A gas-tight cabinet hangs its doors on hinges screwed to a jamb of 1.5 mm stainless sheet. Design the piece behind the jamb that takes one hinge's screws. Measured from the inner face of the side wall, which meets the jamb at a right angle with a 1.5 mm inside bend radius, the two M5 screws lie 13.5 mm in and 40 mm apart vertically; they reach 10 mm past the jamb's inner face. Someone leaning on the fully open door pulls the hinge off the jamb with 1.1 kN. The space behind is filled with nitrogen above room pressure and must not leak through the screw holes. Stiffening ribs will be welded across the piece's ends and follow its size. Yearly need: 480.

An M5 thread has a 0.8 mm pitch, so the jamb sheet alone would hold less than two turns, and every hole through it would leak. A solid block of 304 solves both. I mill it from bar, 25 x 80 mm and 20 mm deep.

The threads are 12 mm deep for screws that enter 10. With room for the tap and the drill's point, each hole ends about 15.7 mm down, so more than 4 mm of metal closes it against the gas.

The block sits in the corner and is welded to jamb and side wall, so the 1.1 kN goes into two sheets instead of bending one. A 1.5 mm chamfer along one edge clears the corner's bend and lets both faces lie flat. Gas could still creep between block and jamb to the screw holes in the sheet, so the weld runs unbroken along both long edges and across both ends, closing the chamfer's mouths too, before the ribs cover them. The bead at the ends would hold the ribs off the block, so their edges are ground back there to clear it. At 80 mm high it runs 20 mm past each screw, which gives the welds length on both sides of the pull.

CAD program (build123d, mm):

```python
"""Hinge pad."""

import math
from build123d import *

SHEET = 1.5
COARSE = {3: 0.5, 4: 0.7, 5: 0.8, 6: 1}  # ISO 261 pitches
RUN_OUT = 3  # pitches of drilled hole under a blind thread
POINT = math.tan(math.radians(90 - 118 / 2))  # height of a drill's point over its radius
WIDTH = 1000
HALF = WIDTH / 2
INNER = HALF - SHEET
HINGE_X = 485
HINGE_SCREWS = 40
HINGE_PAD = (25, 80)
PAD_D = 20
PAD_THREAD = 12
UNDER = (Align.CENTER, Align.CENTER, Align.MAX)
CUT = Mode.SUBTRACT


def outline(*corners):
    """A polygon; a corner (u, v, r) is rounded, or chamfered where r is negative."""
    with BuildSketch(mode=Mode.PRIVATE) as shape:
        points = [corner[:2] for corner in corners]
        turn = sum(a[0] * b[1] - b[0] * a[1] for a, b in zip(points, points[1:] + points[:1]))
        Polygon(*(points if turn > 0 else points[::-1]), align=None)
        for corner in corners:
            if len(corner) == 3:
                (fillet if corner[2] > 0 else chamfer)(shape.vertices().sort_by_distance(corner[:2])[0], abs(corner[2]))
    return shape.sketch


def turned(*profile):
    """Half a section (r, z), to revolve about z."""
    return Plane.XZ * outline(*profile)


def tap_drill(d, pitch=None):
    return round((d - (pitch or COARSE[d])) * 20) / 20


def drilled(d, depth):
    """A blind hole down from z = 0, with the drill's point."""
    with BuildPart(mode=Mode.PRIVATE) as hole:
        revolve(turned((0, 0), (d / 2, 0), (d / 2, -depth), (0, -depth - POINT * d / 2)), Axis.Z)
    return hole.part


def tapped(d, depth, pitch=None):
    """A blind thread down from z = 0, with room for the tap under it."""
    with BuildPart(mode=Mode.PRIVATE) as hole:
        Cylinder(d / 2, depth, align=UNDER)
        add(drilled(tap_drill(d, pitch), depth + RUN_OUT * (pitch or COARSE[d])))
    return hole.part


def jamb_pad(x, wide, high, screw, holes):
    """Fills the corner of jamb and side, and is welded to both; drawn about its holes, which are blind to keep the gas in."""
    side = math.copysign(1, x)
    with BuildPart() as pad:
        with Locations((side * (INNER - wide / 2) - x, 0)):
            Box(wide, high, PAD_D, align=UNDER)
        chamfer(pad.edges().filter_by(Axis.Y).group_by(Axis.Z)[-1].sort_by(Axis.X)[-1 if side > 0 else 0], SHEET)
        with Locations(*holes):
            add(tapped(screw, PAD_THREAD), mode=CUT)
    return pad.part


result = jamb_pad(HINGE_X, *HINGE_PAD, 5, [(0, way * HINGE_SCREWS / 2) for way in (-1, 1)])
```
